Two of these drive a toy jet along the ground, so we need 200,000 a year. Distances are from the aircraft's centre plane.

The steel axle lies 10 mm above the floor. It is 2.0 mm over a knurl that covers its last 4 mm, and it ends at 14.5 mm. The bearing boss ends at 9.0 mm, and nothing may rub on it. The wheel comes down through a slot in the body's floor that spans 11.6 to 16.4 mm; fore and aft there is room for a radius of 10.5 mm.

A child pushes the wheel on by thumb, with less than 50 N and no tools. It must then carry 1.25 mN m of drive torque without slipping, and stay on when the toy is pushed about by hand. Once it is in the body, only the lowest 3 mm or so of its outside shows.

The thumb sets the fit. A plain press on a steel axle would vary too much with moulding, so the bore is 2.1 mm and slides on freely. Only its last 1.8 mm has three narrow ribs, which leave 1.86 mm and bite on the knurl. I expect 20 to 40 N to push it home. Even 20 N of friction at 1 mm radius gives 20 mN m, far above the 1.25 needed. The force is to be tested.

The axle's height gives a diameter of 20 mm. The tread is 3 mm wide, with its outer face at 15.5 mm, and keeps 0.9 mm from each side of the slot.

The wheel is moulded in ABS as a dish: a 1.2 mm web and a rim of up to 1.4 mm, so that it cools evenly. The 4.4 mm hub points inward and stops 0.9 mm short of the bearing boss. The bore is blind, and its floor stops the wheel on the axle's end, at 14.5 mm.

CAD program (CadQuery, mm):

```python
"""Rear wheel. Its outer face lies on z = 0, and its hub points inward."""

import math
import cadquery as cq

WALL = 1.4  # rim, where it meets the web
DRAFT = 1
CRUSH_W = 0.25
WHEEL_CRUSH = 0.14
SLIP = 0.1
WHEEL_GRIP = 1.8
LEAD_IN = 0.3
WHEEL_D = 20
WHEEL_W = 3
TRACK_HALF = 15.5
WHEEL_WEB = 1.2
HUB_D = 4.4
HUB_LENGTH = 5.6
AXLE_D = 2
AXLE_LENGTH = 29


def tan(degrees):
    return math.tan(math.radians(degrees))


def turned(profile):
    """A solid of revolution about an upright axis, from its points (radius, z)."""
    points = [(0, profile[0][1]), *profile, (0, profile[-1][1])]
    return cq.Workplane("XZ").polyline(points).close().revolve(360, (0, 0, 0), (0, 1, 0))


def post(d, z0, z1, draft=DRAFT):
    """A round post of diameter d at its tip z0, which thickens toward its root z1."""
    return turned([(d / 2, z0), (d / 2 + abs(z1 - z0) * tan(draft), z1)])


def seat(d, mouth, floor, lead):
    """A straight hole with a lead-in, as a cutter that stands a little out of its mouth."""
    way = math.copysign(1, floor - mouth)
    return turned([(d / 2 + lead + 0.1, mouth - way * 0.1), (d / 2, mouth + way * lead), (d / 2, floor)])


def hand_seat(d, crush, grip, mouth, floor):
    """A hole in which a shaft of diameter d slides, with three crush ribs that run from its floor for the length grip."""
    way = math.copysign(1, floor - mouth)
    start, crest, wide = floor - way * grip, (d - crush) / 2, (d + SLIP) / 2
    ribs = (
        cq.Workplane("XY", origin=(0, 0, floor))
        .polarArray(d / 2, 30, 360, 3)
        .rect(d / 2, CRUSH_W)
        .extrude(start - floor)
        .cut(turned([(wide + 0.05, start), (crest, start + way * 2 * LEAD_IN), (crest, floor)]))
    )
    return seat(d + SLIP, mouth, floor, LEAD_IN).cut(ribs)


r = WHEEL_D / 2
wheel = (
    cq.Workplane("XY")
    .circle(r)
    .extrude(WHEEL_W)
    .edges("%CIRCLE")
    .fillet(0.4)
    .cut(post(WHEEL_D - 2 * WALL, WHEEL_WEB, WHEEL_W + 1, draft=3))
    .union(post(HUB_D, HUB_LENGTH, WHEEL_WEB))
    .cut(hand_seat(AXLE_D, WHEEL_CRUSH, WHEEL_GRIP, HUB_LENGTH, TRACK_HALF - AXLE_LENGTH / 2))
)

result = wheel
```
